Two desk tops, both 25 mm thick, meet at right angles. One end of the second lies on a 45° bevel along the first one's edge, so a load on it pushes the two apart. Something underneath, near the rear of the joint, must stop that.

- Measured square to the joint, on one line, the first top has pilots 20 and 45 mm from it. The second top has one at 45 mm.
- The screws are 4.8 x 16 mm with flat 12 mm heads, driven upward. The pilots are 15 mm deep.
- The bevel carries the vertical load. The sideways push here is up to 200 N.
- It must pull the undersides level and hang down no more than 10 mm, heads included.
- Indoors; hands may touch it.
- 12,000 a year.

A flat steel strip does this most simply, because the load is a straight pull. It is 120 x 25 mm, of 3 mm DC01 steel. At a screw hole the section is (25 - 5.5) x 3 = 58 mm², so 200 N gives 3.4 MPa. The thickness is there to hold both undersides in one plane when the screws are tightened.

Three 5.5 mm holes match the pilots, with 0.7 mm of play for boring errors. They are 12.5 mm from the long edges and at least 15 mm from the ends, more than twice their diameter, so the strip does not bulge when they are punched.

The corners have 6 mm radii, as hands may reach under the desk. The plate is stamped from strip, tumbled to take off the burrs, and zinc plated.

The part in CadQuery (millimetres):

```python
"""Narrow plate."""

import cadquery as cq

BRACKET_SCREW = (4.2, 13)
WIDE_SCREW = (4.8, 16)
CLEARANCE = {BRACKET_SCREW: 5, WIDE_SCREW: 5.5}
PLATE_T = 3
NARROW_PLATE = (120, 25, [(-45, 0), (-20, 0), (45, 0)])


def joining_plate(length, width, points):
    return (
        cq.Workplane("XY")
        .rect(length, width)
        .extrude(PLATE_T)
        .edges("|Z")
        .fillet(2 * PLATE_T)
        .cut(
            cq.Workplane("XY")
            .pushPoints(points)
            .circle(CLEARANCE[WIDE_SCREW] / 2)
            .extrude(PLATE_T)
        )
    )


result = joining_plate(*NARROW_PLATE)
```
